At the free end of each transfer belt on a vehicle, a toothed pulley turns on this part.

- Two sealed ball bearings, 15 x 28 x 7 mm, sit in end plates on both sides of the pulley. Their inner sides are 25 mm apart, and the plates' outer faces are 45 mm apart.
- The pulley is 24.5 mm wide with a 15 mm bore, centred between the bearings. An M5 set screw at its middle must keep it from creeping or turning.
- The part goes in endwise through bearings and pulley when the plates are already on, and must come out the same way for repair.
- Radial load from the belt: up to 600 N. Speed 60 rpm, both ways.
- The belt's take-up and the pulley's bearings allow no visible wobble.
- 160 a year.

Bearings and pulley fix the diameter at 15 mm, and that is plenty. With 600 N in the middle of a 32 mm span, the bending moment is 4,800 N mm, about 16 MPa even at the flat. Plain C45 bar needs no hardening, because the bearings' rings do the rolling.

A press fit would not go in endwise through both bearings and the pulley. I grind the shaft to 14.96 mm, so that it slides in, and bond it to the inner rings with a releasable retainer.

It is 45 mm long, flush with the end plates, with 0.5 mm chamfers to lead it in.

A flat in the middle, 16 mm long and 1 mm deep, takes the set screw. The screw's burr then lies below the round surface and does not jam the shaft when it is drawn out.

CAD program (FreeCAD, mm):

```python
"""Idler shaft."""

import FreeCAD as App
import Part
from FreeCAD import Vector

BONDED = 0.04
PROFILE_W = 25
SHAFT_D = 15
END_PLATE_T = 10
LANE_W = PROFILE_W + 2 * END_PLATE_T
FLAT_L = 16
FLAT_DEEP = 1


def block(x0, x1, y0, y1, z0, z1):
    return Part.makeBox(x1 - x0, y1 - y0, z1 - z0, Vector(x0, y0, z0))


def rod(d, z0, z1):
    return Part.makeCylinder(d / 2, z1 - z0, Vector(0, 0, z0))


def pulley_shaft(length, flats):
    shaft = rod(SHAFT_D - BONDED, 0, length)
    shaft = shaft.makeChamfer(0.5, [e for e in shaft.Edges if isinstance(e.Curve, Part.Circle)])
    for z in flats:
        shaft = shaft.cut(block(SHAFT_D / 2 - FLAT_DEEP, SHAFT_D, -SHAFT_D, SHAFT_D, z - FLAT_L / 2, z + FLAT_L / 2))
    return shaft


result = pulley_shaft(LANE_W, (LANE_W / 2,))
Part.show(result)
```
